Housing and air cylinder of a small two-jaw gripper. Datum: centre of the rear face; z forward, x along finger travel.
- Piston, spring and retaining ring, 10 mm, fill z = 6.6 to 25.8. The 5 mm rod passes forward through an 8 x 5 x 2.1 lip seal.
- Rear cover: 11 mm flange, 10 mm spigot, held by an 11 x 1 circlip at z = 1.
- Two fingers with liners, 7.56 mm thick together, lie ahead of z = 31.
- Pins 2.5 x 16 lie along y: guides at x = ±3.75, z = 40.8; lever pivots at x = ±8, z = 34.2. A 2 x 6 pin enters the rod at z = 33.
- M3 screws: rear (9, 6) and (-9, -6); front and back, 16 apart; sides, 11.5 apart. Dowel: 2 mm at (-7.6, 5.2).
- M3 air fitting at z = 7.5, behind the piston's seal; M3 breather filter at z = 19, ahead of it; 4 mm switches beside the cylinder.
- Proof pressure 1.05 MPa; 102 N on a guide pin.
- 4,000 a year.

The piece must join a sealed cylinder to a finger guide and carry switches along its sides. I extrude it in aluminium 6063-T6, so the 4.2 mm switch grooves come with the section, then saw, machine and anodise it.

The bore steps down from the rear, 11, 10, 8 and 5 mm, so cover, piston, seal and rod share one line. Between cylinder and switch groove the wall is 2.1 mm: 1.05 x 5 / 2.1 = 2.5 MPa at proof pressure.

A 7.6 mm slot, open at both sides, takes the fingers and leaves cheeks of 4.4 mm for the pins. Guide pins push into 2.52 mm holes, and M2.5 set screws from the front end lock them. Each lever pivot is pressed into a 2.48 mm hole in the back cheek only. A press fit in both cheeks could draw the slot shut on the fingers. A 2.2 mm hole in the back cheek lets in the rod's cross pin.

The model, in CadQuery:

```python
"""Body."""

import math
import cadquery as cq

BODY_W = 23
BODY_T = 16.4
BODY_L = 49.5
CORNER_R = 0.4
EDGE = 0.2  # edge break round both ends
RECESS_W, RECESS_DEPTH = 9.8, 0.2  # lengthwise on front and back
CENTRE_GROOVE_W, CENTRE_GROOVE_DEPTH = 0.6, 0.2
SWITCH_D, SWITCH_MOUTH, SWITCH_X = 4.2, 3, 9.2  # grooves for 4 mm round magnetic switches
SLOT_W = 7.6
SLOT_FLOOR = 31
SLOT_LEAD = 0.3
PIN_D = 2.5
PIN_LEAD = 0.3
PUSH, PRESS = 0.02, 0.02  # play of a pin that is pushed in, and interference of one that is pressed, after anodising
PIN_HOLE, PRESS_HOLE = PIN_D + PUSH, PIN_D - PRESS  # a pivot is pressed in the back cheek only, so it cannot draw the slot shut
ACCESS_D = 2.2  # lets the fork pin in through the back cheek
GUIDE_X, GUIDE_Z = 3.75, 40.8
PIVOT_X, PIVOT_Z = 8, 34.2
LOCK_Y = 5.9
LOCK_THREAD, LOCK_DRILL = 8.3, 9  # both run out in the guide pin's hole
M3, M3_PITCH = 3, 0.5
M25 = 2.5
M25_PITCH = 0.45
DRILL_POINT = 118
FRONT_X, FRONT_Z, FRONT_THREAD = 8, 27.7, 5.5  # M3 for 5 mm of screw, front and back
SIDE_Y, SIDE_Z = 5.75, 23.5  # M3 for 6 mm of screw, both narrow sides
REAR_X, REAR_Y = 9, 6  # M3 for 6 mm of screw, on a diagonal
MOUNT_THREAD, MOUNT_DRILL = 6.7, 7.5
DOWEL_X, DOWEL_Y, DOWEL_D, DOWEL_DEPTH = -7.6, 5.2, 2, 3  # H9 hole for the mount's locating pin
PORT_Y, PORT_Z, VENT_Z = 4.4, 7.5, 19  # M3 x 0.5 ports, staggered
PORT_THREAD, PORT_DRILL = 4.5, 5.5
PASSAGE_D, PASSAGE_DEPTH = 1, 10
BORE = 10  # H7
BORE_END = 25.8
COVER_BORE, COVER_SEAT = 11, 3  # its mouth is the 11 +0.05 locating recess
SPIGOT_DEPTH = 1  # free depth of that recess
SEAL_LEAD, SEAL_LEAD_ANGLE = 0.35, 30  # the cylinder's lead-in opens wider than the O-ring and the piston seal
PACKING_D, PACKING_END = 8, 28.7
ROD_D = 5
BREAK = 0.2
CLIP_GROOVE_D = 11.4
CLIP_GROOVE_W = 1.1
ROD_PIN_DROP = 1.2
ROD_PIN_Z = PIVOT_Z - ROD_PIN_DROP


def point_length(d):
    """Length of a twist drill's point."""
    return d / 2 / math.tan(math.radians(DRILL_POINT / 2))


def drilled(part, points, d, depth):
    """A blind hole at each point of the current workplane, ending in the drill's point."""
    drill = (
        cq.Workplane("XZ")
        .polyline([(0, 0), (d / 2, 0), (d / 2, -depth), (0, -depth - point_length(d))])
        .close()
        .revolve(360, (0, 0), (0, 1))
        .val()
    )
    return part.pushPoints(points).cutEach(lambda loc: drill.moved(loc), True)


def tapped(part, points, d, pitch, thread, drill):
    """A blind tapped hole at each point of the current workplane."""
    return drilled(part, points, d - pitch, drill).pushPoints(points).hole(d, thread)


def body_profile():
    """The extruded section."""
    profile = cq.Workplane("XY").box(BODY_W, BODY_T, BODY_L, centered=(True, True, False))
    groove = (
        cq.Workplane("XY")
        .polyline([
            (-RECESS_W / 2, BODY_T / 2),
            (RECESS_W / 2, BODY_T / 2),
            (RECESS_W / 2 - RECESS_DEPTH, BODY_T / 2 - RECESS_DEPTH),
            (CENTRE_GROOVE_W / 2, BODY_T / 2 - RECESS_DEPTH),
            (0, BODY_T / 2 - RECESS_DEPTH - CENTRE_GROOVE_DEPTH),
            (-CENTRE_GROOVE_W / 2, BODY_T / 2 - RECESS_DEPTH),
            (RECESS_DEPTH - RECESS_W / 2, BODY_T / 2 - RECESS_DEPTH),
        ])
        .close()
        .extrude(BODY_L)
    )
    switches = cq.Workplane("XY").pushPoints([(-SWITCH_X, 0), (SWITCH_X, 0)]).circle(SWITCH_D / 2).extrude(BODY_L)
    mouth_x = SWITCH_X + SWITCH_D / 2
    mouths = cq.Workplane("XY").pushPoints([(-mouth_x, 0), (mouth_x, 0)]).rect(SWITCH_D, SWITCH_MOUTH).extrude(BODY_L)
    return (
        profile.cut(groove)
        .cut(groove.mirror("XZ"))
        .cut(switches)
        .cut(mouths)
        .edges("|Z")
        .filter(lambda e: abs(abs(e.Center().x) - BODY_W / 2) < 1e-4 and abs(abs(e.Center().y) - SWITCH_MOUTH / 2) < 1e-4)
        .fillet(CORNER_R)
    )


front = cq.Workplane("XZ", origin=(0, -BODY_T / 2, 0))
back = cq.Workplane(cq.Plane(origin=(0, BODY_T / 2, 0), xDir=(-1, 0, 0), normal=(0, 1, 0)))
right = cq.Workplane("YZ", origin=(BODY_W / 2, 0, 0))
left = cq.Workplane(cq.Plane(origin=(-BODY_W / 2, 0, 0), xDir=(0, -1, 0), normal=(-1, 0, 0)))
rear = cq.Workplane(cq.Plane(origin=(0, 0, 0), xDir=(1, 0, 0), normal=(0, 0, -1)))
top = cq.Workplane("XY", origin=(0, 0, BODY_L))
slope = math.tan(math.radians(SEAL_LEAD_ANGLE))

body = (
    cq.Workplane("XY")
    .box(BODY_W, BODY_T, BODY_L, centered=(True, True, False))
    .edges("|Z")
    .fillet(CORNER_R)
    .faces("<Z or >Z")
    .edges()
    .chamfer(EDGE)
    .intersect(body_profile())
)

# finger slot
slot = (
    cq.Workplane("YZ")
    .polyline([
        (-SLOT_W / 2, SLOT_FLOOR),
        (SLOT_W / 2, SLOT_FLOOR),
        (SLOT_W / 2, BODY_L - SLOT_LEAD),
        (SLOT_W / 2 + SLOT_LEAD, BODY_L),
        (-SLOT_W / 2 - SLOT_LEAD, BODY_L),
        (-SLOT_W / 2, BODY_L - SLOT_LEAD),
    ])
    .close()
    .extrude(BODY_W, both=True)
)
body = body.cut(slot)

# locating recess, cover seat, cylinder, packing seat and rod guide
bore = (
    cq.Workplane("XZ")
    .polyline([
        (0, 0),
        (COVER_BORE / 2 + BREAK, 0),
        (COVER_BORE / 2, BREAK / slope),
        (COVER_BORE / 2, COVER_SEAT),
        (BORE / 2 + SEAL_LEAD, COVER_SEAT),
        (BORE / 2, COVER_SEAT + SEAL_LEAD / slope),
        (BORE / 2, BORE_END),
        (PACKING_D / 2 + BREAK, BORE_END),
        (PACKING_D / 2, BORE_END + BREAK),
        (PACKING_D / 2, PACKING_END),
        (ROD_D / 2, PACKING_END),
        (ROD_D / 2, SLOT_FLOOR),
        (0, SLOT_FLOOR),
    ])
    .close()
    .revolve(360, (0, 0), (0, 1))
)
clip_groove = cq.Workplane("XY", origin=(0, 0, SPIGOT_DEPTH)).circle(CLIP_GROOVE_D / 2).extrude(CLIP_GROOVE_W)
body = body.cut(bore).cut(clip_groove)

# guide pins and lever pivots, in line through both cheeks
for face, pivot_hole in ((front, PIN_HOLE), (back, PRESS_HOLE)):
    for x, z, d in ((GUIDE_X, GUIDE_Z, PIN_HOLE), (PIVOT_X, PIVOT_Z, pivot_hole)):
        body = body.copyWorkplane(face).pushPoints([(-x, z), (x, z)]).cskHole(d, PIN_D + 2 * PIN_LEAD, 90, BODY_T / 2)

# way in for the fork pin
body = (
    body.copyWorkplane(back)
    .pushPoints([(0, ROD_PIN_Z)])
    .cskHole(ACCESS_D, ACCESS_D + 2 * (PIN_LEAD + RECESS_DEPTH), 90, BODY_T / 2)
)

# set screws that lock the guide pins
lock_points = [(sx * GUIDE_X, sy * LOCK_Y) for sx in (-1, 1) for sy in (-1, 1)]
body = tapped(body.copyWorkplane(top), lock_points, M25, M25_PITCH, LOCK_THREAD, LOCK_DRILL)

# front and back mounting, the core drilled through
front_points = [(-FRONT_X, FRONT_Z), (FRONT_X, FRONT_Z)]
body = body.copyWorkplane(front).pushPoints(front_points).hole(M3 - M3_PITCH, BODY_T)
for face in (front, back):
    body = body.copyWorkplane(face).pushPoints(front_points).hole(M3, FRONT_THREAD)

# side and rear mounting
for face in (right, left):
    body = tapped(body.copyWorkplane(face), [(-SIDE_Y, SIDE_Z), (SIDE_Y, SIDE_Z)], M3, M3_PITCH, MOUNT_THREAD, MOUNT_DRILL)
body = tapped(body.copyWorkplane(rear), [(REAR_X, -REAR_Y), (-REAR_X, REAR_Y)], M3, M3_PITCH, MOUNT_THREAD, MOUNT_DRILL)
body = body.copyWorkplane(rear).pushPoints([(DOWEL_X, -DOWEL_Y)]).hole(DOWEL_D, DOWEL_DEPTH)

# air port and vent
port_points = [(-PORT_Y, PORT_Z), (PORT_Y, VENT_Z)]
body = tapped(body.copyWorkplane(right), port_points, M3, M3_PITCH, PORT_THREAD, PORT_DRILL)
body = drilled(body.copyWorkplane(right), port_points, PASSAGE_D, PASSAGE_DEPTH)

result = body
```
